10,000 a year of the part that closes a small servo from below, under its motor and circuit board. Datum: centre of the underside, x towards the motor, z up, in millimetres.

- Middle case: 23 x 12, seam at z 5.2. Its board bay runs from x −10.9 to −1.2 and y ±5.4, the two corners at the lead's end cut back 2.7.
- Board underside at z 6.55, with components and wires below it.
- Motor: 12 across, axis x 5.15, rim at z 2.7. An 8 mm boss reaches z 2.5; live tags at y ±3 reach z 1.4.
- Screws: M1.4 at ±10.4, ±4.9, heads 2 across and 0.9 high, nothing below z 0.
- Lead grommet at x −11.5, z 4.1: neck 4.5 x 2.2 through a 0.6 wall, then an inner flange 6.8 wide, 1.2 thick, down to z 2.2.
- The wing frame's opening is 12.3 wide.

The motor is as wide as the case, and that decides the shape. A 12.02 mm bore in a 12 mm wide part leaves no wall at the sides, so I cut a 3.2 mm window there, whose edges are still 0.21 mm thick. Walls like that are milled, from 6061-T6, then anodised.

The motor's seat lies at z 2.55, 0.15 mm below its rim, so closing the cover never squeezes the motor. Inside the seat the tray goes down to a 0.7 mm floor, which leaves 0.7 mm under the live tags for an insulating film.

A lip of about 0.5 mm stands 1.2 mm into the board bay. It locates the cover and ends 0.15 mm under the board, so the board cannot drop. The grommet's neck drops into an open notch from above, with a wider pocket behind the wall for its flange. Corner recesses 0.9 mm deep take the screw heads flush.

CAD program (build123d, mm):

```python
"""Bottom cover. Origin: the middle of the underside."""

from math import sqrt
from build123d import *

CASE_L, CASE_W, CASE_R = 23, 12, 0.8
BOTTOM_H = 5.2
WINDOW_W = 3.2
WINDOW_FOOT_Z = 2.55
LEAD_IN = 0.15  # chamfer round the top of the lip
STACK_PLAY = 0.15  # over the length of a bought unit or the board
MOTOR_X = 5.15
SCREW_CLEAR = 1.5
SCREW_INSET = 1.1
SCREW_X, SCREW_Y = CASE_L / 2 - SCREW_INSET, CASE_W / 2 - SCREW_INSET
SCREW_PLACES = [(sx * SCREW_X, sy * SCREW_Y) for sx, sy in ((-1, -1), (1, -1), (1, 1), (-1, 1))]
RECESS_H = 0.9
MOTOR_D = 12
MOTOR_BORE = MOTOR_D + 0.02  # the can is 12 +0 -0.1; the cover slides over it, without glue
WALL, BAY_END_X, BAY_CORNER, BAY_R = 0.6, -1.2, 2.7, 1.3
BOARD_Z = 6.55
LIP_W, LIP_PLAY, LIP_END_X = 0.5, 0.03, -2.8
LIP_H = BOARD_Z - STACK_PLAY - BOTTOM_H
FLOOR_T = 0.7
GROMMET_Z = 4.1
NECK_L, NECK_W, NECK_H = WALL, 4.5, 2 * (BOTTOM_H - GROMMET_Z)
CATCH_L, CATCH_W, CATCH_H, CATCH_R = 1.2, 6.8, 0.8, 0.8  # the inner flange: thickness, width, height over and under the neck, corners
CATCH_PLAY = 0.05
UP = (Align.CENTER, Align.CENTER, Align.MIN)


def level(z):
    return Plane.XY.offset(z)


def case_outline(length=CASE_L):
    with BuildSketch() as outline:
        RectangleRounded(length, CASE_W, CASE_R)
    return outline.sketch


def bay_outline(inset=0, end_x=None):
    """The electronics bay, with its corners cut back round the case screws."""
    x, y = -CASE_L / 2 + WALL + inset, CASE_W / 2 - WALL - inset
    end_x = BAY_END_X - inset if end_x is None else end_x
    corner = BAY_CORNER - inset * (2 - sqrt(2))
    with BuildSketch() as outline:
        Polygon((end_x, -y), (end_x, y), (x + corner, y), (x, y - corner), (x, corner - y), (x + corner, -y), align=None)
        fillet(outline.vertices(), BAY_R)
    return outline.sketch


def tray_outline(inset=0):
    """The pocket of the bottom cover: the bay inside the lip, run on under the motor."""
    radius = CASE_W / 2 - WALL - LIP_W - inset
    with BuildSketch() as outline:
        add(bay_outline(LIP_W + inset, CASE_L))
        with Locations((MOTOR_X, 0)):
            Rectangle(CASE_L, CASE_W, align=(Align.MIN, Align.CENTER), mode=Mode.SUBTRACT)
            Circle(radius)
    return outline.sketch


def lip_outline():
    with BuildSketch() as outline:
        add(bay_outline(LIP_PLAY))
        with Locations((LIP_END_X, 0)):
            Rectangle(CASE_L, CASE_W, align=(Align.MIN, Align.CENTER), mode=Mode.SUBTRACT)
    return outline.sketch


def catch_outline(length, play=0):
    """The grommet's inner flange from above, from the inner face of the case's wall on."""
    with BuildSketch() as outline:
        Rectangle(length, CATCH_W + 2 * play, align=(Align.MIN, Align.CENTER))
        fillet(outline.vertices().group_by(Axis.X)[0], CATCH_R)
    return outline.sketch


with BuildPart() as cover:
    extrude(case_outline(), BOTTOM_H)
    extrude(lip_outline(), BOTTOM_H + LIP_H)
    chamfer(cover.edges().group_by(Axis.Z)[-1], LEAD_IN)
    with BuildSketch(level(FLOOR_T)):
        add(tray_outline())
    extrude(amount=BOTTOM_H + LIP_H, mode=Mode.SUBTRACT)
    with Locations((MOTOR_X, 0, WINDOW_FOOT_Z)):
        Cylinder(MOTOR_BORE / 2, BOTTOM_H, align=UP, mode=Mode.SUBTRACT)
        Box(WINDOW_W, CASE_W, BOTTOM_H, align=UP, mode=Mode.SUBTRACT)
    with Locations((-CASE_L / 2, 0, BOTTOM_H - NECK_H)):
        Box(4 * NECK_L, NECK_W, BOTTOM_H, align=UP, mode=Mode.SUBTRACT)
    with BuildSketch(level(BOTTOM_H - NECK_H - CATCH_H - CATCH_PLAY)):
        with Locations((NECK_L - CASE_L / 2, 0)):
            add(catch_outline(2 * CATCH_L, CATCH_PLAY))
    extrude(amount=BOTTOM_H, mode=Mode.SUBTRACT)
    with BuildSketch():
        with GridLocations(CASE_L, CASE_W, 2, 2):
            RectangleRounded(4 * SCREW_INSET, 4 * SCREW_INSET, SCREW_INSET)
    extrude(amount=RECESS_H, mode=Mode.SUBTRACT)
    with Locations(*SCREW_PLACES):
        Hole(SCREW_CLEAR / 2)

result = cover.part
```
